Forearm roll is driven through a hollow shaft, so that the torch cable can pass inside it. Design the toothed pulley on that shaft.

The datum is the front face of the shaft's ball bearing, z = 0, with the pulley on the negative side. The shaft is 65.02 mm in diameter and has a 68 mm shoulder at z = −17.5. A 5 × 5 × 14 mm key lies between z = −15.5 and −1.5, and stands 2.3 mm out of the shaft. The bearing's inner ring is 71.4 mm across, and the fixed seal round it lies 0.3 mm behind its face. Outside it, a fixed holder 96 mm across starts at z = 0.

The belt is HTD 5M, 9 mm wide, and runs from z = −11.25 to −2.25. A 32-tooth pulley with flanges 10.5 mm apart drives it and keeps it in line. The ratio is 1.625.

Torque is 3.3 N m at 2,920 rpm. Shaft and pulley go in together from the front, through a 90 mm hole. Make 400 a year.

The ratio sets 32 × 1.625 = 52 teeth, 81.6 mm over the tips. The bore is 65.1 mm, which slides over the shaft. About 6 mm of metal remains between bore and tooth roots. For 3.3 N m, aluminium 6061-T6 is enough. It is turned, its grooves are milled, its keyway is broached, and it is anodised.

The driving pulley already guides the belt, so this one has no flanges. Its teeth are 11.5 mm wide, 1 mm more than the belt's channel, so the belt always lies fully on them.

A 72 mm nose, 1.5 mm long, touches the bearing's inner ring and holds the teeth clear of the fixed holder. A 4.5 mm hub of the same diameter reaches the shoulder. The total of 17.5 mm fills the space, so the pulley needs no screw.

The nose is 0.3 mm wider all round than the inner ring. With a square end it would overhang the bearing's seal, with only 0.3 mm between them. So its end has a 0.5 mm chamfer outside: a face of 71 mm meets the ring alone, and the seal is at least 0.5 mm away.

The keyway runs right through. It leaves 0.95 mm over it in hub and nose, and 3.6 mm under the teeth, which carry the load. The chamfer thins this to 0.45 mm at the very end of the nose, which the key doesn't reach.

The model, in CadQuery:

```python
"""J4 pulley, on the hollow shaft of forearm roll. Here z = 0 is where its teeth begin, which is z = -13 in the brief; +z points to the bearing in both."""

import math
import cadquery as cq

WIDE_PLAY = 0.1
LEAD_IN = 0.5

BELT_PITCH = 5
GROOVE_DEPTH, GROOVE_ROOT_R, GROOVE_TIP_R, GROOVE_FLARE = 2.16, 1.56, 0.48, 7  # the 5M groove of JB/T 7512.2; degrees a side

teeth = 52
bore = 65 + WIDE_PLAY
key = 5
hub_d = 72
hub = 4.5
face = 11.5
nose = 1.5

d = round(teeth * BELT_PITCH / math.pi - 1.14, 2)
keyway_top = bore / 2 + 0.5 * key
length = hub + face + nose


def groove():
    """One side of the groove that opens toward +x: the bottom, both ends of the flank, the middle of the tip radius and its end on the outside."""
    flare = math.radians(GROOVE_FLARE)
    along = cq.Vector(math.cos(flare), math.sin(flare))
    across, root = cq.Vector(-math.sin(flare), math.cos(flare)), cq.Vector(d / 2 - GROOVE_DEPTH + GROOVE_ROOT_R, 0)
    side = root + across * (GROOVE_ROOT_R + GROOVE_TIP_R)
    flank = math.sqrt((d / 2 - GROOVE_TIP_R) ** 2 - side.dot(across) ** 2) - side.dot(along)
    tip = side + along * flank
    return [root - cq.Vector(GROOVE_ROOT_R, 0), root + across * GROOVE_ROOT_R, tip - across * GROOVE_TIP_R,
            tip + (tip.normalized() - across).normalized() * GROOVE_TIP_R, tip + tip.normalized() * GROOVE_TIP_R]


def pulley_teeth():
    """The outline of a pulley: round grooves with flared flanks, and a radius at each tip."""
    bottom, foot, top, corner, land = [(p.x, p.y) for p in groove()]
    step = 2 * math.pi / teeth

    def turned(p, angle):
        c, s = math.cos(angle), math.sin(angle)
        return (p[0] * c - p[1] * s, p[0] * s + p[1] * c)

    def other(p):
        return (p[0], -p[1])

    outline = cq.Workplane("XY").moveTo(*other(land))
    for k in range(teeth):
        a = k * step
        outline = (
            outline
            .threePointArc(turned(other(corner), a), turned(other(top), a))
            .lineTo(*turned(other(foot), a))
            .threePointArc(turned(bottom, a), turned(foot, a))
            .lineTo(*turned(top, a))
            .threePointArc(turned(corner, a), turned(land, a))
            .threePointArc(turned((d / 2, 0), a + step / 2), turned(other(land), a + step))
        )
    return outline.close()


body = (
    cq.Workplane("XY", origin=(0, 0, -hub))
    .circle(hub_d / 2)
    .extrude(length)
    .faces("<Z").edges().chamfer(0.3)
    .faces(">Z").edges().chamfer(LEAD_IN)  # chamfered, to meet the bearing's inner ring alone
    .union(pulley_teeth().extrude(face))
)

body = (
    body.cut(cq.Workplane("XY", origin=(0, 0, -hub)).circle(bore / 2).extrude(length))
    .faces("<Z or >Z")
    .edges(cq.selectors.RadiusNthSelector(0))
    .chamfer(LEAD_IN)
)

# keyway for a DIN 6885 key, 2.5 deep where the standard has 2.3
keyway = cq.Workplane("XY", origin=(0, 0, -hub)).box(keyway_top, key, length, centered=(False, True, False))

result = body.cut(keyway)
```
